This part joins motor, gearbox and housing of a screwdriver spindle, 1,200 a year; all distances run backwards from its face for a 10 by 24 mm needle thrust bearing, 4 mm thick, which it centres and which presses with 158 N. The gear case has a 25 mm bore up to 2.4 mm, then an M26 × 0.75 thread, and ends at 8.5 mm; the motor's face lies at 10 mm, with a 10 by 1.5 mm pilot, M2.5 holes 5 mm deep on a 17 mm circle, a 26 mm body and an 8 mm pinion already on its shaft. Two housing tubes, 30.2 mm inside with M31 × 0.75 threads, meet at 35.9 mm, where a side load bends the joint with 10 N m, and a 0.6 mm sensor lead must pass outside the motor at whatever angle the threads stop.

I make it one turned piece of aluminium 6061-T6, so that no further joint comes between gears and motor. A 9.9 mm hub centres the thrust bearing, and a 24.97 mm register beside the M26 thread centres the mount in the gear case.

The pinion is already on the motor, so the bore is 8.3 mm and lets it through. Two M2.5 screws hold the motor from the front. Their heads lie in 5 mm counterbores, below the bearing's face.

Behind, a sleeve of 28 by 26.1 mm surrounds the motor and ends in 16 mm of M31 thread, half for each tube. Four flutes cut this thread down to a 14.1 mm radius, so one is always near the lead, and a socket spanner can grip them. They leave 1.05 mm over the motor, and the sleeve stays closed. Even a plain ring of 28.2 by 26.1 mm would carry the 10 N m with 17 MPa.

The model, in CadQuery:

```python
"""Motor mount. z = 0 is the hub's front end, 3.7 mm ahead of the face for the thrust bearing, and z runs backwards."""

import math
import cadquery as cq

CHAMFER = 0.3
END_PLAY = 0.1
FINE_RELIEF = 1.6
RELIEF_UNDER = 1.1
REGISTER_L, REGISTER_PLAY = 2.5, 0.03  # a plain diameter beside its thread centres each joint of the cartridge
SEAM_Z = 186
RING_Z = 45
CARTRIDGE_D = 28  # nose collar, clutch housing, gear case and motor mount
JOINT_D, JOINT_L = 31, 8  # M31 x 0.75: each of the two housing tubes takes 8 mm of it
RING_NUT = 12
WASHER_Z, WASHER_T = RING_Z + RING_NUT, 3
PIN_L = 24
PIN_SINK = 1.2
THREAD_L = 6
SPIGOT_L = REGISTER_L + THREAD_L
PIN_Z = WASHER_Z + WASHER_T - PIN_SINK
SEAT_Z = PIN_Z + PIN_L
SEAT_T = 2
SPRING_GUIDE = 14
SHIM = (SPRING_GUIDE + 0.1, 20, 0.5)  # DIN 988 14 x 20
CLUTCH_SPRING_Z = SEAT_Z + SEAT_T + SHIM[2]
CLUTCH_SPRING = dict(wire=2.3, outer=19.5, active_coils=4, free_length=28.5, fitted_length=24.5)
PLATE_T = 4
PLATE_HUB = 6
PLATE_Z, PLATE_L = CLUTCH_SPRING_Z + CLUTCH_SPRING["fitted_length"] - PLATE_HUB, PLATE_HUB + PLATE_T
CLUTCH_BALL = 4
ROLLER_L = 8
BALL_R = 9
ROLLER_Z = PLATE_Z + PLATE_L
CLUTCH_BALL_Z = ROLLER_Z + ROLLER_L + CLUTCH_BALL / 2
LOBES = 6
RAMP = 30
TRACK_DEPTH = 0.15
POCKET_ANGLE = 180 / LOBES
LOBE_R = BALL_R * math.radians(POCKET_ANGLE) / math.sin(math.radians(RAMP))  # radius of the arc over each lobe of the clutch's cam disc, 2.5 mm above the ball track's floor, where the centre of the track's round section runs
LIFT = LOBE_R * (1 - math.cos(math.radians(RAMP)))
CASE_BORE_D = 25
CAM_T = 3.2
CAM_Z = CLUTCH_BALL_Z + CLUTCH_BALL / 2 - LIFT - TRACK_DEPTH
MODULE = 0.4
SUN_TEETH = 18
SUN_D = MODULE * (SUN_TEETH + 2)
FIRST_FACE = 4
OUTPUT_FACE = 6
CARRIER_T = 4
OUTPUT_CARRIER_Z = CAM_Z + CAM_T + END_PLAY
OUTPUT_PLANET_Z = OUTPUT_CARRIER_Z + CARRIER_T + END_PLAY
FIRST_CARRIER_Z = OUTPUT_PLANET_Z + OUTPUT_FACE + END_PLAY
FIRST_PLANET_Z = FIRST_CARRIER_Z + CARRIER_T + END_PLAY
THRUST_Z = FIRST_PLANET_Z + FIRST_FACE + END_PLAY
THRUST_BORE = 10
RACE_T = 1
CAGE_T = 2
THRUST_L = CAGE_T + 2 * RACE_T
MOUNT_THREAD = 26
MOTOR_D = 26
MOTOR_BOSS = (10, 1.5)
MOTOR_PITCH = 17
MOTOR_SCREW_HOLE = 2.7
MOTOR_COUNTERBORE = (5, 5.5)
MOUNT_Z = THRUST_Z + 0.3
MOUNT_HUB = THRUST_Z + THRUST_L - MOUNT_Z  # it centres the thrust bearing
MOUNT_SHOULDER, MOUNT_L = MOUNT_HUB + SPIGOT_L, SEAM_Z + JOINT_L - MOUNT_Z
MOUNT_FACE = MOUNT_SHOULDER + 1.5
MOUNT_OUTSIDE = [(THRUST_BORE - 0.1, MOUNT_HUB, 0.2), (CASE_BORE_D - REGISTER_PLAY, MOUNT_HUB + REGISTER_L), (MOUNT_THREAD, MOUNT_SHOULDER, RELIEF_UNDER / 2),
                 (CARTRIDGE_D, MOUNT_L - 2 * JOINT_L, 0.2), (JOINT_D, MOUNT_L, RELIEF_UNDER / 2)]
MOUNT_BORE = [(SUN_D + 0.3, MOUNT_FACE - MOTOR_BOSS[1] - 0.5, 0.1), (MOTOR_BOSS[0], MOUNT_FACE), (MOTOR_D + 0.1, MOUNT_L)]
MOUNT_RELIEF = (MOUNT_THREAD - RELIEF_UNDER, MOUNT_SHOULDER - FINE_RELIEF, MOUNT_SHOULDER)
FLUTES, FLUTE_D, FLUTE_FLOOR = 4, 5, 14.1


def contour(steps, inside=False):
    """The corners (diameter, z) of a stepped outside or bore, with a chamfer on each edge that stands out."""
    way, points, start = -1 if inside else 1, [], 0
    for k, (d, end, *own) in enumerate(steps):
        rises = [way * (d - steps[j][0]) / 2 if 0 <= j < len(steps) else math.inf for j in (k - 1, k + 1)]
        first, last = (max(0, min(own[0] if own else CHAMFER, rise)) for rise in rises)
        points += [(d - 2 * way * first, start), (d, start + first), (d, end - last), (d - 2 * way * last, end)]
        start = end
    points = [(round(d, 4), round(z, 4)) for d, z in points]
    points = [p for k, p in enumerate(points) if k == 0 or p != points[k - 1]]
    return [p for k, p in enumerate(points) if not (0 < k < len(points) - 1 and points[k - 1][0] == p[0] == points[k + 1][0])]


section = [(d / 2, z) for d, z in contour(MOUNT_OUTSIDE) + contour(MOUNT_BORE, True)[::-1]]
mount = cq.Workplane("XZ").polyline(section).close().revolve(360, (0, 0, 0), (0, 1, 0))

relief_d, relief_start, relief_end = MOUNT_RELIEF
relief = cq.Workplane("XY", origin=(0, 0, relief_start)).circle(JOINT_D).circle(relief_d / 2).extrude(relief_end - relief_start)
screw_holes = cq.Workplane("XY").polarArray(MOTOR_PITCH / 2, 0, 360, 2).circle(MOTOR_SCREW_HOLE / 2).extrude(MOUNT_FACE)
counterbores = cq.Workplane("XY").polarArray(MOTOR_PITCH / 2, 0, 360, 2).circle(MOTOR_COUNTERBORE[0] / 2).extrude(MOUNT_HUB + MOTOR_COUNTERBORE[1])
flutes = cq.Workplane("XY").polarArray(FLUTE_FLOOR + FLUTE_D / 2, 0, 360, FLUTES).circle(FLUTE_D / 2).extrude(MOUNT_L)

result = mount.cut(relief).cut(screw_holes).cut(counterbores).cut(flutes)
```
